- Moves about 9 L/s of room air through a hand-held hair styler.
- Datum: the flat end wall of the motor's housing; heights run along the shaft, against the air flow.
- Shaft: 2.3 mm, knurled, ends at 10 mm. 22,000 rpm, one direction, less than 13 N mm.
- Two screw heads, 5 mm across and 2.1 mm high, stand on the wall 8 mm from the axis.
- Shroud: 42.6 mm bore at the wall, slightly wider above.
- Inlet: 33 mm hole in a plate whose near face is at 14.1 mm.
- The air leaves past the wall's edge, between 31 mm and the shroud's bore.
- Must not touch the shroud or come off the shaft.
- Mains appliance: flame-retardant material.
- 200,000 a year.

Air comes in near the axis and leaves at the rim, so the hub is a cone: 31.2 mm across at the base, close to the housing wall, and narrow at the tip. Nine straight radial blades, 1.4 mm thick, stand on it.

Straight blades leave a two-plate mould along the axis. I use flame-retardant polycarbonate, fed at the hub's tip so that all blades fill alike and the balance stays good.

The blades reach 41.6 mm across, about 0.5 mm clear of the shroud all round. The wheel is 12 mm high and stands 1.2 mm off the wall, which leaves 0.9 mm to the inlet plate. The hub is hollow underneath and clears the screw heads.

The rim runs at 2,304 rad/s × 0.0208 m = 48 m/s. Pull in a blade is at most 1,200 × 48² / 2 = 1.4 MPa, which is little for polycarbonate.

The 2.28 mm bore is pressed on the knurled shaft over 8.8 mm.

The model, in OpenSCAD:

```openscad
/*
Impeller.

z = 0 is the wheel's base, 1.2 mm above the housing's end wall, and z runs up the shaft.
FAN_Z and IMPELLER_Z are stations on the styler's axis: the motor's face, 2 mm below the wall's outside, and the wheel's base.
FAN_SHAFT_L counts from the motor's face.
*/

$fn = 96;
eps = 0.01;

DRAFT = 0.6;
FAN_Z = 286;
FAN_SHAFT = 2.3;
FAN_SHAFT_L = 12;
CUP_R = 15.6;
IMPELLER_Z = 289.2;
IMPELLER_R = 20.8;
IMPELLER_H = 12;
BLADES = 9;
BLADE_T = 1.4;

// A solid of revolution about z through the points [r, z].
module turned(points) {
    rotate_extrude() polygon(points);
}

// The same, filled to the axis.
module core(points) {
    turned(concat([[0, points[0][1]]], points, [[0, points[len(points) - 1][1]]]));
}

module bore() {
    translate([0, 0, -eps])
        cylinder(r = FAN_SHAFT / 2 - 0.01, h = FAN_Z + FAN_SHAFT_L + 0.5 - IMPELLER_Z + eps);
}

// One blade, drafted on all four sides.
module blade() {
    length = IMPELLER_R - 2;
    inset = 2 * IMPELLER_H * tan(DRAFT);
    translate([IMPELLER_R / 2 + 1, 0, 0])
        linear_extrude(height = IMPELLER_H, scale = [1 - inset / length, 1 - inset / BLADE_T])
            square([length, BLADE_T], center = true);
}

module impeller() {
    difference() {
        union() {
            intersection() {
                union() {
                    for (i = [0 : BLADES - 1])
                        rotate([0, 0, i * 360 / BLADES]) blade();
                }
                core([
                    [IMPELLER_R, 0],
                    [IMPELLER_R - 0.15, IMPELLER_H - 3],
                    [IMPELLER_R - 3, IMPELLER_H],
                    [9, IMPELLER_H],
                    [4, IMPELLER_H - 2]
                ]);
            }
            core([[CUP_R, 0], [CUP_R, 0.8], [3.2, IMPELLER_H - 1.5], [1.5, IMPELLER_H]]);
        }
        turned([
            [2.8, -eps],
            [CUP_R - 1.3, -eps],
            [CUP_R - 1.3, 0],
            [2.9, IMPELLER_H - 3.1],
            [2.8, 0]
        ]);
        bore();
    }
}

impeller();
```
